Closing the rear of a 25 mm air cylinder bore, this cover is pushed outward against a 26 x 1.2 circlip by 1.05 MPa at proof, which is 557 N. Inward from the circlip's face, its seat narrows on a 14° ramp, which leads the O-ring in past the circlip's groove, from 26.9 mm in diameter to 26.01 mm at 1.8 mm, keeps that to 5.0 mm and then steps down to the 25 mm bore; the piston comes to within 8 mm, and a 3.5 mm air hole enters sideways, centred at 6.5 mm, and must stay open to the piston. It seals with a 23 x 1.5 O-ring, should be light, and is made 10,000 times a year.

Air has to get past the cover's inner end, so I make it in two diameters: a 25.9 mm rim, 4.8 long, that fills the seat, and a 22.4 mm nose that reaches to 6 mm. That leaves a 1.3 mm gap round the nose and 2 mm in front of the piston.

The O-ring groove lies from 2 to 4 mm, ahead of the air hole's edge at 4.75. Its 23.6 mm floor squeezes the cord by 20%.

I turn it from free-cutting steel, with rim, groove and cup in one chucking, and nickel plate it. The cup, 20 mm wide and open to the outside, removes about 12 g, more than half of the weight. Its floor is 1.2 mm thick. As a clamped disc it sees 0.75 x 1.05 x 10² / 1.2² = 55 MPa at proof, which the steel takes easily.

The model, in FreeCAD:

```python
"""Head cover. A shallow cup whose rim lies on the retaining ring at z = 0; the air passes round its nose."""

import FreeCAD as App
import Part
from FreeCAD import Vector

EDGE = 0.3  # broken edges
SEAT = 26  # nominal diameter of the seat
ORING_GROOVE = 23.6
ORING_GROOVE_W = 2
HEAD_D = SEAT - 0.1
HEAD_L, HEAD_RIM_L, HEAD_ORING_AT = 6, 4.8, 2  # the O-ring lies between the ramp and the airway
HEAD_CUP, HEAD_WALL, HEAD_R = 20, 1.2, 0.4
HEAD_NOSE = HEAD_CUP + 2 * HEAD_WALL


def band(inner, outer, start, width):
    """A plain ring or groove."""
    base = Vector(0, 0, start)
    return Part.makeCylinder(outer / 2, width, base).cut(Part.makeCylinder(inner / 2, width, base))


def rim(part, d, z):
    """The round edge of diameter d at height z."""
    circles = [e for e in part.Edges if isinstance(e.Curve, Part.Circle)]
    return min(circles, key=lambda e: abs(2 * e.Curve.Radius - d) + abs(e.Curve.Center.z - z))


cover = Part.makeCylinder(HEAD_D / 2, HEAD_RIM_L)
cover = cover.makeChamfer(EDGE, [rim(cover, HEAD_D, HEAD_RIM_L)])
cover = cover.fuse(Part.makeCylinder(HEAD_NOSE / 2, HEAD_L)).removeSplitter()
cover = cover.makeChamfer(EDGE, [rim(cover, HEAD_NOSE, HEAD_L)])
cover = cover.cut(Part.makeCylinder(HEAD_CUP / 2, HEAD_L - HEAD_WALL))
cover = cover.makeFillet(HEAD_R, [rim(cover, HEAD_CUP, HEAD_L - HEAD_WALL)])
cover = cover.cut(band(ORING_GROOVE, SEAT, HEAD_ORING_AT, ORING_GROOVE_W))

result = cover
Part.show(result)
```
